A crawler's magnetic wheel is a ring magnet between two steel pole discs, and this part fills the middle and keeps the three concentric. The magnet has a 44 mm bore, is 22 mm long and weighs 314 g. From each end a disc's spigot, 22 mm in diameter and 5 mm long, reaches into the part. The discs are keyed to the axle and carry torque and wheel load themselves; a key and a 12 mm axle pass through the middle. No magnetic flux may leak from disc to disc through the part. The crawler is carried up ladders, so grams count. It works wet and outdoors.

Steel here would short the magnet, so the hub is aluminium 6061-T6, which is non-magnetic and light. It's a turned ring, anodised against the wet.

The outside is 43.8 mm, which leaves the magnet 0.2 mm to slide on. The bore is 22.1 mm right through, so both spigots are centred by one diameter cut in one setting, and axle and key pass freely. A lead-in helps the spigot enter while the magnet is pulling. The length is 22 mm, the same as the magnet's.

Nothing but centring is asked of the metal between, so eight 7 mm holes on a 33 mm circle go through it. They take out 18 g of 67 g and leave walls of about 1.9 mm inside and outside.

The part in FreeCAD (millimetres):

```python
"""Wheel hub."""

import math
import FreeCAD as App
import Part
from FreeCAD import Vector

WHEEL_W = 34
DISC_T = 6
MAGNET = (66, 44)
SPIGOT_D = 22


def circle_of(pcd, count, start=0):
    angles = [math.radians(start + 360 * k / count) for k in range(count)]
    return [(pcd / 2 * math.cos(a), pcd / 2 * math.sin(a)) for a in angles]


length = WHEEL_W - 2 * DISC_T
edge = 0.5
hub = Part.makeCylinder((MAGNET[1] - 0.2) / 2, length)
hub = hub.makeChamfer(edge, [e for e in hub.Edges if isinstance(e.Curve, Part.Circle)])

# spigot bore, with a lead-in at the top
r = (SPIGOT_D + 0.1) / 2
lead = 0.5
hub = hub.cut(Part.makeCylinder(r, length))
hub = hub.cut(Part.makeCone(r, r + lead, lead, Vector(0, 0, length - lead)))

for x, y in circle_of(33, 8, 22.5):
    hub = hub.cut(Part.makeCylinder(7 / 2, length, Vector(x, y, 0)))

result = hub.removeSplitter()
Part.show(result)
```
